This is the upright shaft on which a robot's bay door turns, driven by a gear at one end. Heights are from the door's middle. Two hinge arms with 10.05 mm bores, each with a flat 4.05 mm from the axis, sit from 60.5 to 120.5 above and below. Plastic bushes of 8.05 mm bore begin at 120.5 below, where one carries the door, and up to 1 mm further out above; the one at the gear's end, which may be either, is 11.5 mm long. The gear fills 133 to 140, with a 6 mm bore and a flat 2.5 mm from the axis. At the other end, the next door's shaft leaves room only to 129.5. The drive gives 2.4 N m at most, and a person leaning on the open door loads each end with about 1,000 N sideways. It is wiped with damp cloths; 4,000 a year.

All the sizes step down from the arms' 10 mm, so the shaft is turned from 10 mm bar, 268.5 mm long, with the flats milled afterwards. Stainless 303 cuts freely and stands damp cloths bare; a coating would alter the fit of the journals.

Both journals are 7.96 mm, which leaves 0.09 mm in the bushes. Their shoulders lie at ±120.5 mm; the lower one runs on its bush's face and sets the door's height. With 1,000 N at the middle of the longer bush, up to 6.25 mm out, the journal bends with about 126 MPa.

One flat, 4 mm from the axis, runs the whole 10 mm length, so both arms line up. It lies just outside the journals and leaves them round. The gear's seat is 5.96 mm with its own flat, parallel to the first, which carries the torque and sets the gear's angle to the door.

The model, in build123d:

```python
"""Door shaft."""

from build123d import *

PAD_Z = 104.5
HINGE_ARM_H = 60
ARM_ROW = 14
ARM_Z = PAD_Z - ARM_ROW
SHAFT_D, SHAFT_FLAT, JOURNAL_D, GEAR_BORE, GEAR_FLAT = 10, 4, 8, 6, 2.5
SHAFT_HALF = ARM_Z + HINGE_ARM_H / 2
GEAR_W = 7
GEAR_RISE = 133


def rounded(plane, points, radius=0):
    """A polygon with one radius for all corners, or a radius for each."""
    radii = radius if isinstance(radius, (list, tuple)) else [radius] * len(points)
    turn = sum(a[0] * b[1] - b[0] * a[1] for a, b in zip(points, [*points[1:], points[0]]))
    with BuildSketch(plane) as sketch:
        Polygon(*(points if turn > 0 else points[::-1]), align=None)
        for point, r in zip(points, radii):
            if r:
                fillet(sketch.vertices().sort_by_distance((*point, 0))[0], r)
    return sketch.sketch


def corners(u0, u1, v0, v1):
    return [(u0, v0), (u1, v0), (u1, v1), (u0, v1)]


def level(z):
    return Plane.XY.offset(z)


def prism(plane, points, depth, radius=0, mode=Mode.ADD):
    return extrude(rounded(plane, points, radius), amount=depth, dir=plane.z_dir, mode=mode)


def block(x0, x1, y0, y1, z0, z1, radius=0, mode=Mode.ADD):
    return prism(level(z0), corners(x0, x1, y0, y1), z1 - z0, radius, mode)


def turned(points, mode=Mode.ADD):
    """A profile of (radius, z), revolved about Z."""
    return revolve(rounded(Plane.XZ, points), Axis.Z, mode=mode)


JOURNAL_PLAY, SHORT_JOURNAL = 0.04, 8

r, j, low, top = SHAFT_D / 2, (JOURNAL_D - JOURNAL_PLAY) / 2, -SHAFT_HALF - SHORT_JOURNAL, GEAR_RISE + GEAR_W
tip = (GEAR_BORE - JOURNAL_PLAY) / 2
with BuildPart() as shaft:
    turned([(0, low), (j - 0.5, low), (j, low + 0.5), (j, -SHAFT_HALF), (r, -SHAFT_HALF), (r, SHAFT_HALF), (j, SHAFT_HALF),
            (j, GEAR_RISE - 0.5), (j - 0.5, GEAR_RISE), (tip, GEAR_RISE), (tip, top - 0.5), (tip - 0.5, top), (0, top)])
    block(-r, -SHAFT_FLAT, -r, r, low, top, mode=Mode.SUBTRACT)
    block(-r, 0.03 - GEAR_FLAT, -r, r, GEAR_RISE, top, mode=Mode.SUBTRACT)

result = shaft.part
```
